- Four of these clamp a breaker's back head and cylinder to its front head: 4,000 a year.
- Blocks between: 435 mm long together, with 17 mm holes.
- Front end: M16 thread in the front head, 24 mm of engagement, tapped 28 mm deep.
- Rear end: washer 4 mm thick and M16 nut 24 mm tall, on the back head's rear face.
- Tightening load: 80 kN, kept up under up to 900 blows a minute.
- The rod must be held from turning while its nut is tightened.

A rod that must keep its load under hammering should stretch a good deal, and not in its threads. This one is 15 mm bar with two waists of 13 mm, thinner than the thread's root. At 80 kN a waist carries 80,000 / 132.7 = 603 MPa, about two thirds of the yield of 42CrMo4 tempered at this size. The rod stretches about 1 mm, so a few hundredths of settling cost little clamping force.

The waists are 70 mm long with 6 mm tapers, one behind each thread. The M16 threads are rolled, which raises their crests above the 15 mm bar without cutting its grain. Both ends are first turned to about 14.6 mm, just under the thread's pitch diameter of 14.7 mm; at 15 mm they would overfill the dies and come out too thick for the nut.

The length is 499 mm: 24 in the head, 435 through the blocks and 40 behind. The last 12 mm stand out of the nut and carry two flats, 11 mm across, for the holding spanner. The rod is blackened.

The part in CadQuery (millimetres):

```python
"""Tie rod."""

import cadquery as cq

PITCH = 2
BACK_X = 140
CYL_X = 340
HEAD_X = 575
BACK_L = CYL_X - BACK_X
CYL_L = HEAD_X - CYL_X
ROD = 16
ROD_IN = 24
ROD_OUT = 40
ROD_BAR, ROD_WAIST, ROD_WAIST_L, ROD_FLATS, ROD_FLATS_L = 15, 13, 70, 11, 10  # waisted below the rolled threads' root


def step(d, x0, x1):
    return [(x0, d), (x1, d)]


ROD_L = ROD_IN + CYL_L + BACK_L + ROD_OUT
ROD_THREADS = [(0, ROD_OUT + 2 * PITCH), (ROD_L - ROD_IN - 2 * PITCH, ROD_L)]
ROD_WAISTS = [[(x, ROD_BAR), *step(ROD_WAIST, x + 6, x + ROD_WAIST_L - 6), (x + ROD_WAIST_L, ROD_BAR)]
              for x in (ROD_THREADS[0][1] + 3, ROD_THREADS[1][0] - 3 - ROD_WAIST_L)]
TIE_ROD = [(0, ROD - 3), *step(ROD, 1.5, ROD_THREADS[0][1]), (ROD_THREADS[0][1], ROD_BAR), *ROD_WAISTS[0], *ROD_WAISTS[1],
           (ROD_THREADS[1][0], ROD_BAR), *step(ROD, ROD_THREADS[1][0], ROD_L - 1.5), (ROD_L, ROD - 3)]

rod = (
    cq.Workplane("XY")
    .polyline([(0, 0), *[(x, d / 2) for x, d in TIE_ROD], (ROD_L, 0)])
    .close()
    .revolve(360, (0, 0, 0), (1, 0, 0))
)
flats = (
    cq.Workplane("YZ")
    .pushPoints([(0, -ROD / 2), (0, ROD / 2)])
    .rect(ROD, ROD - ROD_FLATS)
    .extrude(ROD_FLATS_L)
)

result = rod.cut(flats)
```
